- Top plate of a steered wheel fork, between its two legs and the steering shaft.
- Datum: the steering axis on the plate's top face; x is forward and back, y across.
- The shaft has a 78 mm flange with six M8 threads on a 60 mm circle, the first at 30° from x, and a 29.8 mm spigot that reaches 7 mm down. M8 x 16 screws come from below.
- The legs are 160 mm long in x, with inner faces at y = ±72; they are welded on.
- A sensor at x = -68 must find straight ahead. Rubber-sleeved stops at the same radius must catch the fork at 97° each way, against 60 N m.
- The tyre's top is 95 mm below.
- Loads at the ground, 565 mm down: 1.7 kN up and 1 kN sideways.
- Outdoors. 50 a year.

The side force makes 565 N m at the plate. The legs are welded on, so part of it arrives as bending. At worst the axle, 330 mm down, tilts freely in the legs: each leg then bends the plate with 0.5 kN x 330 mm = 165 N m, and the other 235 N m is a couple of 1.6 kN. With half of the upward load, one leg also pushes with 2.4 kN, 36 mm outside the shaft's flange, which adds 87 N m. Across the full 160 mm width, an 8 mm plate sees about 148 MPa from these 252 N m. If only the flange's own 78 mm of width carried them, it would be 303 MPa, so S355 leaves some margin for the load concentrating near the flange.

The plate is 160 x 144 mm, so it fits between the legs and its long edges meet their inner faces for welding. A 30 mm hole centres the shaft's spigot, which ends 1 mm short of the underside. Six 9 mm holes take the screws.

One more hole, at x = -68, is tapped M8. A cap screw in it stands up as the sensor's target and also as the striker for both stops. At that radius 60 N m is only 0.9 kN. Everything is a flat outline with round holes, so the laser cuts it in one pass.

CAD program (FreeCAD, mm):

```python
"""Fork crown."""

import math
import FreeCAD as App
import Part
from FreeCAD import Vector


def polar(r, degrees, about=(0, 0)):
    return (about[0] + r * math.cos(math.radians(degrees)), about[1] + r * math.sin(math.radians(degrees)))


def circle_of(count, pitch_d, first=0):
    return [polar(pitch_d / 2, first + 360 * k / count) for k in range(count)]


HEAVY = 8
CLEAR = {3: 3.4, 4: 4.5, 5: 5.5, 6: 6.6, 8: 9, 10: 11, 12: 13.5}
CROWN_HOLE = 30
KINGPIN_SCREWS = circle_of(6, 60, 30)
STOP_R = 68
FORK_L = 160
FORK_IN = 72


def pierce(plate, d, points):
    """Round holes through the plate."""
    return plate.cut([Part.makeCylinder(d / 2, HEAVY + 2, Vector(x, y, -HEAVY - 1)) for x, y in points])


crown = Part.makeBox(FORK_L, 2 * FORK_IN, HEAVY, Vector(-FORK_L / 2, -FORK_IN, -HEAVY))
corners = [e for e in crown.Edges if abs(e.CenterOfMass.z + HEAVY / 2) < 1e-6]
crown = crown.makeFillet(1, corners)
crown = pierce(crown, CROWN_HOLE, [(0, 0)])
crown = pierce(crown, CLEAR[8], KINGPIN_SCREWS)
crown = pierce(crown, 8, [(-STOP_R, 0)])

result = crown
Part.show(result)
```
